A small magnet on the tail of the motor shaft tells a sensor board the shaft's angle. Your part holds that magnet.

The shaft ends in a stub 7.98 mm in diameter and 6 mm long, standing on a 12 mm shoulder; call the shoulder zero. The magnet is a disc, 6 mm across and 2.5 mm thick, magnetised across its diameter. Its outer face belongs at 10 mm, since the board's underside is at 12 mm. The shaft turns both ways at up to 3,000 rpm, and the only torque on your part is its own inertia. The angle at which it goes on doesn't matter, because the zero is written electronically, but it must not slip afterwards. It should come off with a hand tool, and must pass a 19.9 mm bore when the rotor is drawn out. The space is dry and reaches about 95 °C. 5,000 a year.

A steel holder would draw off part of the magnet's field, so this one is free-cutting brass, turned from bar and parted off.

It is 14 mm across, nearly 3 mm clear all round in the 19.9 mm bore, and 10 mm long. With its open end on the shoulder, the far end lies at 10 mm. There a pocket 6.1 mm wide and 2.5 mm deep takes the glued magnet flush, so the gap to the board needs no setting.

The shaft bore is 8 mm and 6.5 mm deep. That is 0.5 mm more than the stub's length, so the hub seats on the shoulder and not on the stub's end. A 1 mm brass floor parts bore and pocket.

Two M3 set screws, 90° apart and 3 mm from the shoulder, hold it. Together they press the stub into the opposite side of the bore. The wall is 3 mm, so screws 3 mm long end flush.

The model, in FreeCAD:

```python
"""Encoder hub."""

import FreeCAD as App
import Part
from FreeCAD import Vector

HUB_D = 14
HUB_L = 10
HUB_BORE_D = 8
HUB_BORE_L = 6.5
HUB_SCREW = 3
HUB_SCREW_Z = 3
SENSOR_MAGNET = (6, 2.5)


def section(points):
    """Half section through the axis, from (r, z)."""
    corners = [Vector(r, 0, z) for r, z in points]
    return Part.Face(Part.makePolygon(corners + corners[:1]))


def hub_screws():
    length = r - bore + 2
    return [Part.makeCylinder(HUB_SCREW / 2, length, direction * (bore - 1) + Vector(0, 0, HUB_SCREW_Z), direction)
            for direction in (Vector(1, 0, 0), Vector(0, 1, 0))]


r, bore, pocket = HUB_D / 2, HUB_BORE_D / 2, (SENSOR_MAGNET[0] + 0.1) / 2
hub = section([(0, HUB_BORE_L), (bore, HUB_BORE_L), (bore, 0.3), (bore + 0.3, 0), (r - 0.3, 0), (r, 0.3), (r, HUB_L - 0.3), (r - 0.3, HUB_L),
               (pocket, HUB_L), (pocket, HUB_L - SENSOR_MAGNET[1]), (0, HUB_L - SENSOR_MAGNET[1])]).revolve(Vector(0, 0, 0), Vector(0, 0, 1), 360)
for screw in hub_screws():
    hub = hub.cut(screw)

result = hub
Part.show(result)
```
